We need the sloping end piece of a charging robot's floor plinth, 120 a year. It lies outdoors on a steel bed and gets stepped on.

Datum: the bed's top is z 0, its long axis y 0, and x runs toward the tip. The bed's end is an arc through (594, ±90) and (611, 0). Side bars stand at y ±90, 25 mm high; their ends slope from full height at x 558 down to the bed at x 594. Bellows and a tread end at x 552. A wiper lip passes over at z 26.

The bed has 6.6 mm holes at (568, ±25), counterbored from below so that M6 screws reach 8 mm above it. Two M12 floor screws sit in 27.5 mm countersinks at (571, ±65). The fitter must reach them from above with this piece in place.

The piece carries on the plinth's shape and must leave two floor screws within reach. S235 milled from bar stands being stepped on, and it needs no tool at 120 a year.

It is 25 mm high, level with the side bars and 1 mm under the wiper. The curved end slopes back 36 mm over that height, as the bars do. The slope stops in an upright land 1 mm high, because a feather edge would bend and shed its paint. The sides stand 0.2 mm clear of each bar.

Two 28 mm sockets go straight through over the floor screws. They clear the 27.5 mm countersinks, so screw and key both pass. They break out through the slope, but leave 5 mm of steel toward the tread, about 14.5 mm toward the tip at the base and 11 mm toward the bars.

Two blind M6 threads in the underside take the bed's screws, so the top has no openings besides the two sockets.

The model, in build123d:

```python
"""Anchor nose. The plinth's sloping end piece, with two sockets over the floor screws"""

from build123d import *

PLINTH_W, PLINTH_H, BED_T = 220, 40, 15
PLINTH_CORNER, PLINTH_TIP, PLINTH_BEVEL = 594, 611, 36
BAR_W = 20
NOSE_BACK = 552
NOSE_PLAY = 0.2
NOSE_LAND = 1  # the nose's slope ends in an upright land, not in a feather edge
PITCH = {2.5: 0.45, 3: 0.5, 4: 0.7, 5: 0.8, 6: 1, 8: 1.25}
NOSE_SCREWS = [(568, -25), (568, 25)]
ANCHOR_Y = 65
ANCHOR_SOCKET_D = 28
NOSE_ANCHORS = [(571, -ANCHOR_Y), (571, ANCHOR_Y)]
LOW, HIGH = (Align.CENTER, Align.CENTER, Align.MIN), (Align.CENTER, Align.CENTER, Align.MAX)
X, Y, Z = Vector(1, 0, 0), Vector(0, 1, 0), Vector(0, 0, 1)
FAR = 700


def block(x, y, z, mode=Mode.ADD):
    """A box between two values on each axis."""
    with Locations((min(x), min(y), min(z))):
        Box(abs(x[1] - x[0]), abs(y[1] - y[0]), abs(z[1] - z[0]), align=Align.MIN, mode=mode)


def on_z(z, points):
    return [(x, y, z) for x, y in points]


def facing(point, way):
    """The frame at a point whose z looks that way."""
    return Plane(point, x_dir=Y if abs(way.X) > 0.5 else X, z_dir=way).location


def drill(d, depth, points, way):
    """Holes from points on a face that looks that way."""
    with Locations(*[facing(point, way) for point in points]):
        Cylinder(d / 2, depth, align=HIGH, mode=Mode.SUBTRACT)


def tap(size, depth, points, way, blind=False):
    """Tapped holes; a blind one is drilled three pitches deeper."""
    drill(size, depth, points, way)
    if blind:
        drill(round(size - PITCH[size], 1), depth + 3 * PITCH[size], points, way)


NOSE_HALF = PLINTH_W / 2 - BAR_W
NOSE_R = (NOSE_HALF ** 2 + (PLINTH_TIP - PLINTH_CORNER) ** 2) / (2 * (PLINTH_TIP - PLINTH_CORNER))
BAR_H = PLINTH_H - BED_T


def make_plinth_nose():
    with BuildPart() as part:
        with Locations((PLINTH_TIP - NOSE_R, 0, 0)):
            Cone(NOSE_R, NOSE_R - PLINTH_BEVEL, BAR_H, align=LOW, rotation=(0, 0, 180))
            Cylinder(NOSE_R - NOSE_LAND * PLINTH_BEVEL / BAR_H, BAR_H, align=LOW, rotation=(0, 0, 180), mode=Mode.INTERSECT)
        block((NOSE_BACK, FAR), (NOSE_PLAY - NOSE_HALF, NOSE_HALF - NOSE_PLAY), (0, BAR_H), Mode.INTERSECT)
        tap(6, 10, on_z(0, NOSE_SCREWS), -Z, blind=True)
    return part.part


with BuildPart() as part:
    add(make_plinth_nose())
    drill(ANCHOR_SOCKET_D, BAR_H, on_z(BAR_H, NOSE_ANCHORS), Z)

result = part.part
```
